Round labels, 115 mm across, are dropped by hand into an open stack and sink as they are used. Six upright guides round each stack keep their edges in line.

- Each guide screws into an M6 thread in a plate 20 mm thick. The thread's axis is 64 mm from the stack's centre.
- The stack is 100 mm high and begins at the plate's underside, so it stands 80 mm above the plate's top face.
- Labels must slide down without catching and find their way in from above.
- A hand may lean on the tip with 20 N sideways.
- The guide must be replaceable from above.
- Number needed: 960 a year.

With the axis 64 mm out and the label's edge at 57.5 mm, a 12 mm pin leaves 0.5 mm of play. Drawn bar of that size needs no turning on the part the labels touch.

The pin stands 120 mm above its shoulder. The top 14 mm taper to 3 mm, so a label dropped a little off centre slides in. That leaves 106 mm straight, 26 mm more than the stack needs.

An M6 stud 12 mm long goes into the plate, with a relief 4.6 mm across and 2 mm wide so that the shoulder seats flat. The relief is the weak section. If the shoulder lifts, 20 N at the tip gives 20 × 122 / 9.56 = 255 MPa. That is about the yield of 6061-T6, while 7075-T6 has about twice as much, so the pin is 7075.

It is turned in one piece and anodised for a hard, clean surface.

The model, in CadQuery:

```python
"""Guide pin."""

import cadquery as cq

PIN_D = 12
PIN_L = 120
PIN_POINT = 14
STUD_L = 12
RELIEF = {6: (4.6, 2), 8: (6.3, 2.5)}  # behind a turned thread: diameter, width


def turned(profile):
    """Revolves a closed profile of (diameter, z) about z."""
    points = [(d / 2, z) for d, z in profile]
    return cq.Workplane("XZ").polyline(points).close().revolve(360, (0, 0), (0, 1))


def stud(d, length):
    """Profile of a stud with its relief, from its tip to the shoulder on z = 0."""
    neck, width = RELIEF[d]
    return [(0, -length), (d - 1.6, -length), (d, 0.8 - length), (d, -width), (neck, -width), (neck, 0)]


result = turned([*stud(6, STUD_L), (PIN_D, 0), (PIN_D, PIN_L - PIN_POINT), (3, PIN_L), (0, PIN_L)])
```
